A depth sensor looks out through a flat plastic window, and light from its emitter must not bounce off the window into its receiver. This part goes between the two. The sensor's front is 10 x 8 mm; from its centre, emitter and receiver sit 2 mm to either side along the long edge, and both need a free view of 60 degrees. The window lies parallel to the front, 0.3 mm away, and that gap varies a little from one unit to the next. It is an indoor product, with 1,500 to be made a year.

The gap varies, so the barrier has to be soft and fill it every time. Black self-adhesive foam, 0.5 mm thick, is squeezed to 0.3 mm and still follows a gap that comes out somewhat larger. A steel-rule die cuts outline and holes in one stroke, and such a die costs little.

The outline is the sensor's own front, 10 x 8 mm with 1 mm corners, so it is placed by eye against the edges. Each optic gets a 2.5 mm hole. Across 0.3 mm of depth, a 60 degree view spreads by only 0.17 mm a side, so an optic up to 2.1 mm across keeps its free view. Between the holes remains a bridge of 4 - 2.5 = 1.5 mm. That bridge is what blocks the stray light, and it is three times as wide as the foam is thick, so it does not fold over when pressed.

CAD program (FreeCAD, mm):

```python
"""Lens gasket."""

import FreeCAD as App
import Part
from FreeCAD import Vector

RANGER_LENS = (10, 8, 4.2)
GASKET_T = 0.5
GASKET_CORNER = 1
GASKET_HOLE = 2.5
GASKET_HOLES = [(-2, 0), (2, 0)]

length, width = RANGER_LENS[:2]
gasket = Part.makeBox(length, width, GASKET_T, Vector(-length / 2, -width / 2, 0))
corners = [e for e in gasket.Edges if abs(e.CenterOfMass.z - GASKET_T / 2) < 1e-6]
gasket = gasket.makeFillet(GASKET_CORNER, corners)

holes = [Part.makeCylinder(GASKET_HOLE / 2, GASKET_T + 2, Vector(x, y, -1))
         for x, y in GASKET_HOLES]
gasket = gasket.cut(holes)

result = gasket
Part.show(result)
```
